Design the cover of a small hand-operated vacuum valve. It closes the valve's body and guides the spindle. Heights are from the body's top face, with the valve shut.

- Body: stainless steel, 36 mm square, with a 25 mm chamber. Four M3 threads, 8 mm deep, lie on a square of 28 mm.
- Spindle: stainless steel, 8.92 mm in diameter up to a shoulder at 6 mm. An O-ring of 2 mm cord sits in it at 3 mm, for a 9 mm bore. An M6 thread follows, from 8 to 22.5 mm.
- The spindle rises 4 mm to open. Its 13 mm collar, now 4 mm below the body's top face, must then be stopped.
- Knob: turns with the spindle. Its rim is at 10 mm, its hollow is 22.5 mm wide, and its hub begins at 23 mm.
- It is shut by hand with about 0.5 N m.
- High vacuum inside, air outside; no leak at spindle or joint.
- 1,500 a year.

The bonnet is seal housing, nut and stop at once, and the first two must share one axis or the spindle's O-ring is squeezed unevenly. So the 9 mm seal bore and the M6 thread are cut in one set-up, in a piece milled from square bar. I choose aluminium because a stainless spindle tends to gall in a stainless thread.

The plate is 36 mm square like the body, and 9.5 mm thick, which leaves 0.5 mm under the knob. A 16 mm nose rises another 9.5 mm inside the knob's hollow, and gives the thread length without making the valve taller. Shutting with 0.5 N m pushes with about 0.5 / (0.2 × 0.006) = 420 N. On 7.5 mm of thread that is roughly 5 MPa.

The seal bore is 10.5 mm deep. With the valve open, the spindle's shoulder is at 10 mm, so it stays 0.5 mm clear and the collar stops against the underside instead.

An O-ring 28 × 2 in that underside seals the joint, inside the four M3 screws. The outside is painted black; sealing faces and thread are masked.

CAD program (OpenSCAD, mm):

```openscad
// Valve bonnet. z runs up the spindle from the body's lower face;
// the body's top face, from which the brief counts heights, is at z = VALVE_L.

$fn = 96;

LEAD_IN = 1;
GROOVE = [2.7, 1.5];  // 2 mm cord: width and depth
VALVE_L = 31;
VALVE_W = 36;
VALVE_R = 1.5;
BONNET_T = 9.5;
VALVE_LIFT = 4;
SPINDLE_M = 6;
SPINDLE_BORE = 9;
BONNET_SEAL = 28;
NOSE_D = 16;
SPINDLE_SHOULDER = 37;
BONNET_NOSE = 50;
GLAND_DEPTH = SPINDLE_SHOULDER + VALVE_LIFT + 0.5 - VALVE_L;
BONNET_SCREWS = [for (x = [-14, 14], y = [-14, 14]) [x, y]];
CLEAR_M3 = 3.4;
DRILL_POINT = tan(90 - 140 / 2);
eps = 0.01;

module rounded_square(size, r) {
    offset(r = r) square(size - 2 * r, center = true);
}

// Blind reamed hole; the drill goes a little deeper.
module ream(d, depth) {
    pilot = d / 2 - 0.1;
    floor_z = depth + 0.6;
    rotate_extrude()
        polygon([
            [0, -eps], [d / 2, -eps], [d / 2, depth], [pilot, depth],
            [pilot, floor_z], [0, floor_z + pilot * DRILL_POINT]
        ]);
}

module lead_in(d, long = LEAD_IN) {
    mouth_r = d / 2 + long * tan(30);
    rotate_extrude()
        polygon([[0, -eps], [mouth_r, -eps], [mouth_r, 0], [d / 2, long], [0, long]]);
}

// Face groove for an O-ring of that bore and a 2 mm cord.
module ring_groove(bore) {
    wide = GROOVE[0];
    deep = GROOVE[1];
    rotate_extrude()
        translate([bore / 2 + 1 - wide / 2, -eps])
            square([wide, deep + eps]);
}

top = VALVE_L + BONNET_T;

module bonnet() {
    difference() {
        union() {
            translate([0, 0, VALVE_L])
                linear_extrude(BONNET_T)
                    rounded_square(VALVE_W, VALVE_R);
            // inside the knob, tapped M6
            translate([0, 0, top - eps])
                cylinder(d = NOSE_D, h = BONNET_NOSE - top + eps);
        }
        translate([0, 0, VALVE_L]) {
            translate([0, 0, -eps])
                cylinder(d = SPINDLE_M, h = BONNET_NOSE - VALVE_L + 2 * eps);
            ream(SPINDLE_BORE, GLAND_DEPTH);
            lead_in(SPINDLE_BORE);
            ring_groove(BONNET_SEAL);
            for (p = BONNET_SCREWS)
                translate([p[0], p[1], -eps])
                    cylinder(d = CLEAR_M3, h = BONNET_T + 2 * eps);
        }
    }
}

bonnet();
```
